- Upper half of a robot hand. It carries two micro servos and four finger-link pivots. 100 a year.
- Datum: the hand's roll axis is x, measured from the wrist's pitch axis; y left, z up, mm.
- Roll servo: lies along x, ears against the palm at x 41, case 22.8 x 12.2 reaching 15.9 forward, middle at y -5.3, screws 27.8 apart.
- Gripper servo: stands shaft down at x 65.4, y -5.3; case middle at y 0, ears seated at z 8.1, screws 27.8 apart.
- Finger links swing between z ±6.2 on four 4.5 mm posts at (81, ±7.9) and (69.5, ±18.8). The posts' upper ends are at z 7.5, with M3 screws from above.
- Cover plate below: its upper face is at z -6.5, and at -7.5 behind x 50.3. Screws at (47, ±19.9).
- Load: 50 g in the fingers, 0.07 N m of grip torque.
- Weight counts: the wrist servo is near its limit.

The hand is a sandwich, with the links running between two plates. This half is a 3 mm plate, z 6.5 to 9.5, with a block at its rear that reaches down to the cover and spaces the two apart.

The roll servo fits into a gap in the block, under the plate, and its ears screw to the block's rear face. The gripper servo's ears sink 1.4 mm into the plate, to the given height. Only 1.6 mm is left there, too little for a thread, so bosses 4 mm long stand below the screws.

Each post sits in a counterbore 1 mm deep. That takes the side load of the grip, so the M3 screws only pull. Ahead of x 72 the plate narrows from 46 to 20 mm, which saves weight at the far end.

It is printed in PLA on its flat top face; only the servo's recess needs support.

The model, in build123d:

```python
"""Palm."""

import math
from build123d import *

UP = (Align.CENTER, Align.CENTER, Align.MIN)
DOWN = (Align.CENTER, Align.CENTER, Align.MAX)
SIDES = (-1, 1)  # right, left
M3_PILOT, M3_CLEAR = 2.5, 3.3
SMALL_PILOT = 1.7  # for 2 and 2.2 mm screws
WINDOW_PLAY = 0.25
EASE = 0.3
EAR_T = 2.5
MICRO_L = 22.8
MICRO_W = 12.2
MICRO_EARS = 32.3
MICRO_DOWN = 15.9
MICRO_AXIS = 6.1
MICRO_MID = MICRO_AXIS - MICRO_L / 2
MICRO_HOLES = [(MICRO_MID + a * 27.8 / 2, 0) for a in SIDES]
PALM_X, PALM_HALF, PALM_IN, PALM_PLATE, PALM_BLOCK, PALM_CORNER = 41, 23, 6.5, 3, 50, 2.5
PALM_RECESS = 1.4  # for the gripper servo's ears
PALM_REBATE, PALM_BOSS = 1, (4.2, 4)
PALM_FRONT = [(72, PALM_HALF), (85.5, 10)]
PALM_SCREWS = [(47, s * 19.9) for s in SIDES]
MODULE = 1.2
TEETH = 13
GEAR_CENTRES = MODULE * TEETH + 0.2
CRANK_PIVOT, GUIDE_PIVOT = (81, GEAR_CENTRES / 2), (69.5, 18.8)
PINION_AT = (CRANK_PIVOT[0] - math.sqrt(GEAR_CENTRES**2 - (CRANK_PIVOT[1] + MICRO_MID) ** 2), MICRO_MID)
POST_BORE = 4.6
PALM_POST_SEAT = 1


def facing(origin, z_dir, x_dir):
    return Plane(origin=origin, x_dir=x_dir, z_dir=z_dir).location


def drill_at(places, diameter, depth, lead_in=0):
    """Cuts holes from each place along its -z."""
    with Locations(*places):
        Cylinder(diameter / 2, depth, align=DOWN, mode=Mode.SUBTRACT)
        if lead_in:
            Cone(diameter / 2, diameter / 2 + lead_in, lead_in, align=DOWN, mode=Mode.SUBTRACT)


ROLL_SERVO = facing((PALM_X, 0, 0), (-1, 0, 0), (0, 1, 0))
GRIP_SERVO = facing((*PINION_AT, PALM_IN + PALM_PLATE - PALM_RECESS + EAR_T), (0, 0, -1), (0, -1, 0))
FLIP = Rot(180, 0, 0)


def on_ears(servo, holes, z=EAR_T):
    return [servo * Pos(x, y, z) * FLIP for x, y in holes]


def cut_servo_seat(servo, length, width, mid, depth, holes, pilot, pilot_depth):
    """Window and pilot holes for a servo whose ears lie with their upper face on the piece."""
    with Locations(servo * Pos(mid, 0, EAR_T - 1)):
        Box(length + 2 * WINDOW_PLAY, width + 2 * WINDOW_PLAY, depth + 1, align=UP, mode=Mode.SUBTRACT)
    with Locations(servo * Pos(mid, 0, EAR_T) * Rot(90, 0, 0)):  # lead-in
        x, z = length / 2 + WINDOW_PLAY, width / 2 + WINDOW_PLAY
        Wedge(2 * (x + EASE), EASE, 2 * (z + EASE), EASE, EASE, 2 * x + EASE, 2 * z + EASE, align=(Align.CENTER, Align.MIN, Align.CENTER), mode=Mode.SUBTRACT)
    drill_at(on_ears(servo, holes), pilot, pilot_depth)


def palm_outline():
    left = [(PALM_X, PALM_HALF), *PALM_FRONT]
    with BuildSketch() as outline:
        Polygon(*[(x, -y) for x, y in left], *reversed(left), align=None)
        fillet(outline.vertices().sort_by(Axis.X)[-4:], 4.5)
        fillet(outline.vertices().sort_by(Axis.X)[:2], PALM_CORNER)
    return outline.sketch


PIVOTS = [(x, s * y) for x, y in (CRANK_PIVOT, GUIDE_PIVOT) for s in SIDES]

top, bottom = PALM_IN + PALM_PLATE, -PALM_IN - PALM_REBATE
with BuildPart() as palm:
    extrude(palm_outline().moved(Pos(0, 0, bottom)), amount=top - bottom)
    with BuildSketch(Plane.XZ):
        Polygon((PALM_BLOCK, -top), (3 * PALM_X, -top), (3 * PALM_X, PALM_IN), (PALM_BLOCK + 3, PALM_IN), (PALM_BLOCK, PALM_IN - 3), align=None)
    extrude(amount=PALM_HALF, both=True, mode=Mode.SUBTRACT)
    with Locations((PALM_X, MICRO_MID, PALM_IN)):  # room for the roll servo
        Box(MICRO_DOWN, MICRO_L + 2 * WINDOW_PLAY, 2 * top, align=(Align.MIN, Align.CENTER, Align.MAX), mode=Mode.SUBTRACT)
    with BuildSketch(Plane(GRIP_SERVO * Pos(MICRO_MID, 0, EAR_T))):
        RectangleRounded(MICRO_EARS + 2 * WINDOW_PLAY, MICRO_W + 2 * (WINDOW_PLAY + EASE), 4)
    extrude(amount=-PALM_RECESS, mode=Mode.SUBTRACT)
    with Locations(*[GRIP_SERVO * Pos(x, y, EAR_T + PALM_PLATE - PALM_RECESS) for x, y in MICRO_HOLES]):
        Cylinder(PALM_BOSS[0] / 2, PALM_BOSS[1], align=UP)
    drill_at([ROLL_SERVO * Pos(x, y, 0) for x, y in MICRO_HOLES], SMALL_PILOT, 6.5)
    cut_servo_seat(GRIP_SERVO, MICRO_L, MICRO_W, MICRO_MID, PALM_PLATE, MICRO_HOLES, SMALL_PILOT, PALM_PLATE - PALM_RECESS + PALM_BOSS[1])
    drill_at([(x, y, top) for x, y in PIVOTS], M3_CLEAR, PALM_PLATE)
    drill_at(on_ears(Pos(), PIVOTS, PALM_IN), POST_BORE, PALM_POST_SEAT, EASE)
    drill_at([Pos(x, y, bottom) * FLIP for x, y in PALM_SCREWS], M3_PILOT, 7.6)

result = palm.part
```
